Between the contacts of a small breaker and its stack of splitter plates, the arc of a 10 kA fault burns close to case walls only 1.8 mm thick. A lining is needed on both walls of each of the two poles, 800,000 pieces a year, preferably of one shape. Each wall offers two pegs, 1.9 mm across and 1.9 mm high; the second stands 12 mm ahead of the first and 7 mm above it. From the first peg, the splitter stack begins 4 mm below, and the arc's two steel and copper rails stand 5.5 mm behind and 16.8 mm ahead. The rear rail slopes up and forward from there at 33°, to a nose about 15 mm above the peg. Its edge runs 2.0 mm from the wall, the front rail's 4.0 mm. The case leaves 6.4 mm behind the first peg and 17.9 mm ahead. The lining should help to cool the arc.

The lining takes the arc's heat in place of the case wall. I mould it in flame-retardant PA6 with 30% glass: the hot polyamide gives off gas that cools the arc, while the glass helps the plate to keep its shape.

It is 1.9 mm thick, as high as the pegs, and leaves 0.1 mm to the rail's edge. That more than doubles the plastic between the arc and the outside.

The outline covers 22.7 x 18.9 mm, from 0.1 mm above the splitter stack up to the nose of the rear rail, and from rail to rail. Its upper rear corner is cut off on a slant, since the arc stays below the sloping rail. The corners are rounded to 1 mm.

Two 2 mm holes fit over the pegs, which fix both place and angle and are then welded ultrasonically. As the plate is flat and its holes go straight through, the same piece serves either wall, and one simple mould makes all four.

The part in OpenSCAD (millimetres):

```openscad
// Arc side plate. X points forward and Y up; the first peg stands at [9, 1].
// FLOOR (the case wall) and SEAT (the plate's inner face) count from the pole's middle.
// PEG_D is the diameter of the holes; the pegs are 0.1 mm thinner.

$fn = 96;

FLOOR = 7;
SEAT = 5.1;
PEG_D = 2;
LINER = [[3.3, -2.9], [26, -2.9], [26, 16], [17, 16], [3.3, 4]];
LINER_PEGS = [[9, 1], [21, 8]];
CORNER_R = 1;
eps = 0.01;

// The polygon through points, with its outer corners rounded.
module outline(points, radius) {
    offset(r = radius)
        offset(delta = -radius)
            polygon(points);
}

difference() {
    linear_extrude(height = FLOOR - SEAT)
        outline(LINER, CORNER_R);
    for (p = LINER_PEGS)
        translate([p[0], p[1], -eps])
            cylinder(d = PEG_D, h = FLOOR - SEAT + 2 * eps);
}
```
